Design the enclosure round the motor terminals of a kitchen mill. They sit on a flat pad of the finned motor frame, in dusty cooling air, behind an opening in the sheet jacket. A control box covers the opening.

- Keep the cooling air off the terminals, and seal the box against the jacket.
- Pad: 50 mm wide, its face 73 mm from the motor's axis; it runs on above and below the opening.
- Jacket: Ø180. Opening: 70 × 50 mm with R6 corners, centred on the pad.
- Terminal strip and earth screws reach 24 mm to each side of that centre and 22 mm up and down.
- The box leaves a gap of 1.6 mm to the jacket, in a recess 97 mm wide, from 61 mm below that centre to 31 mm above. That is at its middle: the box is tilted, so both ends of the recess curve down; at its sides the upper end lies 4 mm lower, and the lower end 5 mm.
- Three cables rise from below, 80 mm from the axis: Ø6 at 21 and 12 mm left of centre, Ø5.6 at 8 mm right. They are in place before this part is fitted.
- The frame may reach an estimated 80 °C.
- Yearly number: 1,500.

One soft moulding can seal on the pad, the cables and the box, so the well is NBR rubber, which stands the estimated 80 °C.

It fills the 70 × 50 mm opening. Walls of 2.5 mm leave a room of 65 × 45 mm for the terminals. The back is open over the pad, but only 49.6 mm wide, so its edges grip the pad's flanks by 0.2 mm a side. Floor and roof reach 0.4 mm past the pad's face and are pressed against it.

Outside, a flange 96 mm wide follows the jacket's curve. It is 2 mm thick, and the box squeezes it to 1.6.

The cable holes in the floor are 0.4 mm smaller than their cables, so they need no clamps. From each hole a 0.6 mm slit runs to the floor's rear edge. The standing cables snap in through these slits as the well is fitted, and a slide in the mould forms holes and slits.

Left empty, the slits would let the dusty air in behind the cables, through gaps 0.6 mm wide and 1.2, 3.1 and 3.8 mm long. So once the cables are in, and before the box goes on, each slit is filled with neutral-cure silicone sealant through the floor's full 2.5 mm. Whoever takes the well off later has to cut the sealant, and fill the slits afresh.

The model, in CadQuery:

```python
"""Terminal well. It is pushed through the jacket's hatch over the frame's pad, and the box squeezes its flange."""

import math
import cadquery as cq

DRAFT = 2
FOOT_H = 15
BASE_H = 47
STEP_H = 5
CAPACITOR_CABLE_D = 6
JACKET_D, JACKET_H, JACKET_Z = 180, 231.5, FOOT_H + BASE_H + STEP_H
JACKET_END_PLAY = 0.5  # above the jacket
HATCH_W, HATCH_H, HATCH_R, HATCH_Z = 70, 50, 6, 139  # opening to the terminals, behind the box
LEAD_D = 5.6
PAD_AT, PAD_W = 73, 50
WELL_T, GASKET_W, GASKET_T, GASKET_SQUEEZE = 2.5, 96, 2, 0.4  # a rubber well shuts the terminals off from the cooling air; its flange seals the box
RISER_AT, RISERS = 80, ((-21, CAPACITOR_CABLE_D), (-12, CAPACITOR_CABLE_D), (8, LEAD_D))  # cables through its floor: across, diameter
RISER_SLIT = 0.6  # each cable snaps in from behind; the slit is then filled with silicone sealant
BOWL_Z = JACKET_Z + JACKET_H + JACKET_END_PLAY
PANEL_AT, PANEL_Z, PANEL_TILT = 137, 140.5, 19
PANEL_H = 82
BOX_STEP = 0.4

# the jacket's axis, seen from the well: y is up, z points out
WELL_COLUMN = cq.Plane(origin=(0, -HATCH_Z, -PAD_AT), xDir=(0, 0, -1), normal=(0, 1, 0))


def box_footprint(outer, span, depth=100):
    """A shell on the jacket, as high as the box."""
    height = PANEL_H + 2 * BOX_STEP
    spread = 2 * depth * math.tan(math.radians(DRAFT))
    box = (
        cq.Workplane("XY")
        .rect(JACKET_D, height)
        .workplane(offset=-depth)
        .rect(JACKET_D + spread, height + spread)
        .loft(combine=True)
        .intersect(cq.Workplane("XY", origin=(0, 0, -depth / 2)).box(span, 2 * PANEL_H, depth))
        .rotate((0, 0, 0), (1, 0, 0), -PANEL_TILT)
        .translate((0, PANEL_Z - HATCH_Z, PANEL_AT - PAD_AT))
    )
    shell = cq.Workplane(WELL_COLUMN).circle(outer).circle(JACKET_D / 2).extrude(BOWL_Z)
    return shell.intersect(box)


WELL_ROOM = (HATCH_W - 2 * WELL_T, HATCH_H - 2 * WELL_T, HATCH_R - WELL_T)

flange = box_footprint(JACKET_D / 2 + GASKET_T, GASKET_W)
pad_w = PAD_W - GASKET_SQUEEZE
room = (
    cq.Workplane("XY")
    .rect(WELL_ROOM[0], WELL_ROOM[1])
    .extrude(HATCH_W)
    .edges("|Z")
    .fillet(WELL_ROOM[2])
)
well = (
    cq.Workplane("XY", origin=(0, 0, -WELL_T))
    .rect(HATCH_W, HATCH_H)
    .extrude(HATCH_W)
    .edges("|Z")
    .fillet(HATCH_R)
    .intersect(cq.Workplane(WELL_COLUMN).circle(JACKET_D / 2 + GASKET_T).extrude(BOWL_Z))
    .union(flange)
    .cut(room)
)
well = well.cut(
    cq.Workplane("XY", origin=(0, 0, -WELL_T / 2)).box(pad_w, WELL_ROOM[1], WELL_T)
)  # its back wall grips the pad's flanks
well = well.cut(
    cq.Workplane("XY", origin=(0, 0, -GASKET_SQUEEZE - WELL_T / 2)).box(pad_w, HATCH_H, WELL_T)
)
for x, cable_d in RISERS:
    d = cable_d - GASKET_SQUEEZE
    place = cq.Plane(
        origin=(x, -HATCH_H / 2, math.sqrt(RISER_AT**2 - x**2) - PAD_AT),
        xDir=(0, 0, -1),
        normal=(0, 1, 0),
    )
    well = well.cut(cq.Workplane(place).circle(d / 2).extrude(2 * WELL_T))
    well = well.cut(cq.Workplane(place).center(d, 0).rect(2 * d, RISER_SLIT).extrude(2 * WELL_T))

result = well
```
